- 1,500 a year, for a lathe tool holder in which a sliding wedge clamps the blade.
- This piece moves the wedge both ways when a hex key turns it. All positions run along its axis from the holder's nose.
- Wedge: M8 × 1 right-hand thread through its 17.5 mm length. It cannot turn. Its outer end is at −0.3 when open, about 5.4 when clamped and 18.5 at the end of travel.
- Holder: M8 × 1 left-hand thread from 46 to 58, with 9 mm clearance bores before and after it. The key enters from the rear face, at 72.
- When open, this piece may not stand out of the nose.
- Each thread needs at least 6 mm engaged when clamped.
- Torque 5 N·m, at times 10. At 5 N·m: 3 kN pull and an estimated 12 N·m of bending.
- Oil, coolant and chips.

Opposite threads move the wedge 2 mm a turn and push it out as firmly as they pull it in, so no head or collar is needed. The screw is a plain 8 mm cylinder, threaded on bright 42CrMo4 bar, hardened and blackened.

Bending governs the steel: 12 N·m on the 6.77 mm thread root gives about 390 MPa, the pull adds 80, and a 10 N·m key doubles both.

At 54 mm long, it starts flush with the nose and has over 9 mm of full thread engaged in the holder when clamped. The right-hand thread is 31 mm long and the left-hand 19, enough for the wedge's full travel. The 4 mm between them stays at full diameter.

The rear socket takes a 4 mm key and leaves about 1 mm of wall at the hexagon's corners; a 5 mm key would leave under 0.5. It is 5 mm deep, in a pilot hole 8 mm deep that gives the broach chip room. Chamfers of 0.7 mm start both threads.

The part in OpenSCAD (millimetres):

```openscad
// Clamp screw.

$fn = 96;

SCREW_D = 8;
LEAD_IN = 0.7;  // chamfer at the ends of outside threads
SINK = 0.4;  // chamfer at the mouth of the key socket
SCREW_L = 54;
KEY_AF = 4.05;  // socket for a 4 mm ISO 2936 key in the rear end
KEY_DEEP = 5;
PILOT_D = 4.1;  // chip room for the broach
PILOT_DEEP = 8;
eps = 0.01;

module body() {
    rotate_extrude()
        polygon([
            [0, 0],
            [SCREW_D / 2 - LEAD_IN, 0],
            [SCREW_D / 2, LEAD_IN],
            [SCREW_D / 2, SCREW_L - LEAD_IN],
            [SCREW_D / 2 - LEAD_IN, SCREW_L],
            [0, SCREW_L]
        ]);
}

// Key socket, with its mouth at z = 0
module key_socket() {
    rotate_extrude()
        polygon([
            [0, -PILOT_DEEP],
            [PILOT_D / 2, -PILOT_DEEP],
            [PILOT_D / 2, -SINK],
            [PILOT_D / 2 + SINK + eps, eps],
            [0, eps]
        ]);
    translate([0, 0, -KEY_DEEP])
        cylinder(r = KEY_AF / 2 / cos(30), h = KEY_DEEP + eps / 2, $fn = 6);
}

difference() {
    body();
    translate([0, 0, SCREW_L]) key_socket();
}
```
